In a robot hand's drive, one tendon winds on a steel hub and its opposite on this piece, which sits on the hub and must lock to it at any angle.

Datum: shared axis, z = 0 on the lower drum's upper edge, mm.

- Hub spigot: 7.48 across, up to z = 6, with a band 7 across and 2.6 wide at z = 2.1 for locking.
- This piece also forms the lower drum's upper wall; that tendon lies at radius 5.8.
- Its own 0.8 tendon leaves at z = 6, radius 5.8. It winds up to 354 degrees, with 1.3 turns always left on. The knotted tail goes in from outside.
- Upper bearing: 8 x 12 x 3.5, inner ring from z = 8.1.
- A 6 x 2 magnet faces a sensor board at z = 15.
- Adjustment is reached only from one side, facing out of the forearm.
- Pull 190 N, 276 at peak: 1.6 N m.
- 1,600 a year.

Locking at any angle rules out a key, so two M3 cup-point screws bite on the spigot's sunk band, where their marks can't jam the 7.5 mm bore. They stand 60 degrees apart, so one key reaches both from the open side. They should hold about 2.7 N m against the 1.6 N m peak; that is to be tested.

The lower flange is 13.6 mm across and 4.7 mm high. Its underside closes the drum below, and its 3 mm wall gives the screws their thread. The groove above has a 10.8 mm root, which puts the tendon's centre at 5.8 mm, and is 2.6 mm wide for three strands side by side.

The knot drops into a 3 mm pocket in the flange, and a slanted notch leads the tail up into the groove.

A 9 mm shoulder stops the bearing's inner ring, and the 8 mm journal ends in the magnet's pocket. All of this is round, so it is turned from 7075; only pocket, notch and screw holes are milled or drilled.

The part in OpenSCAD (millimetres):

```openscad
/* Spool. The upper half, with the other tendon's drum, is the pair's tensioner: turned on the hub's spigot it winds both tendons in, and two cup-point screws lock it there
with 2.7 N m. Both screws face outward, and are reached with the shell off.
The lower drum's upper edge, the brief's z = 0, lies at z = 126.5 here. */

$fn = 96;

LEAD_IN = 0.3;
TENDON_D = 0.8;
FIT = 0.05;
SPOOL_BEARING = [8, 12, 3.5];
BEARING_PRESS = 0.005;
SPOOL_SHOULDER = [9, 0.3];
SPOOL_R = 5.8;
SPOOL_FLANGE = 6.8;
SPOOL_TOP = 139.2;
SPOOL_GROOVES = [125.2, 132.5];
SPOOL_GROOVE = 2.6;
HUB_SPIGOT = [7.5, 6];
HUB_RELIEF = [7, 2.6];
SPOOL_BORE = 5;
SET_SCREW = [3, 3];
LOCK_SCREW_Z = 128.6;
LOCK_SCREW_TURN = 30;
TAIL_NOTCH = [1, 45];  // wide, slant
KNOT_POCKET = [3, 4.6, 129];  // across, its floor off the axis, height
MAGNET = [6, 2];  // magnetised across
ARM_Z = [134.7, 138.7];
SIDES = [-1, 1];  // of a middle: for the lock screws

SPOOL_JOURNAL = (SPOOL_BEARING[0] + BEARING_PRESS) / 2;
SPOOL_ROOT = SPOOL_R - TENDON_D / 2;
HUB_TOP = SPOOL_GROOVES[0] + SPOOL_GROOVE / 2;  // the lower groove's upper wall

high = ARM_Z[0] - SPOOL_SHOULDER[1] - 2 * FIT;
across = SPOOL_SHOULDER[0];
step = SPOOL_SHOULDER[1];
r = HUB_SPIGOT[0] / 2;
floor_z = HUB_TOP + HUB_SPIGOT[1] + LEAD_IN;

// The solid of revolution of (radius, z) corners.
module body() {
    rotate_extrude()
        polygon([
            [r + LEAD_IN, HUB_TOP],
            [SPOOL_FLANGE, HUB_TOP],
            [SPOOL_FLANGE, SPOOL_GROOVES[1] - SPOOL_GROOVE / 2],
            [SPOOL_ROOT, SPOOL_GROOVES[1] - SPOOL_GROOVE / 2],
            [SPOOL_ROOT, SPOOL_GROOVES[1] + SPOOL_GROOVE / 2],
            [SPOOL_FLANGE, SPOOL_GROOVES[1] + SPOOL_GROOVE / 2],
            [SPOOL_FLANGE, high],
            [across / 2, high],
            [across / 2, high + step],
            [SPOOL_JOURNAL, high + step],
            [SPOOL_JOURNAL, SPOOL_TOP - LEAD_IN],
            [SPOOL_JOURNAL - LEAD_IN, SPOOL_TOP],
            [MAGNET[0] / 2 + FIT, SPOOL_TOP],
            [MAGNET[0] / 2 + FIT, SPOOL_TOP - MAGNET[1]],
            [SPOOL_BORE / 2, SPOOL_TOP - MAGNET[1]],
            [SPOOL_BORE / 2, floor_z],
            [r, floor_z],
            [r, HUB_TOP + LEAD_IN]
        ]);
}

module lock_screws() {
    for (side = SIDES)
        rotate([0, 0, side * LOCK_SCREW_TURN])
            translate([0, HUB_RELIEF[0] / 2 + SET_SCREW[1], LOCK_SCREW_Z])
                rotate([-90, 0, 0])
                    cylinder(h = 2 * SPOOL_ROOT, d = SET_SCREW[0], center = true);
}

module knot_pocket() {
    translate([0, -KNOT_POCKET[1], KNOT_POCKET[2]])
        rotate([90, 0, 0])
            cylinder(h = SPOOL_FLANGE, d = KNOT_POCKET[0]);
}

// A slanted notch on the -y side, from the knot's pocket up to the groove. A tendon's tail lies in it, with its knot behind.
module tail_notch() {
    rise = SPOOL_GROOVES[1] - TAIL_NOTCH[0] / 2 - KNOT_POCKET[2];
    translate([0, -SPOOL_ROOT, KNOT_POCKET[2]])
        rotate([90, 0, 0])
            linear_extrude(height = SPOOL_FLANGE)
                hull() {
                    circle(d = TAIL_NOTCH[0]);
                    translate([rise / tan(TAIL_NOTCH[1]), rise])
                        circle(d = TAIL_NOTCH[0]);
                }
}

difference() {
    body();
    lock_screws();
    knot_pocket();
    tail_notch();
}
```
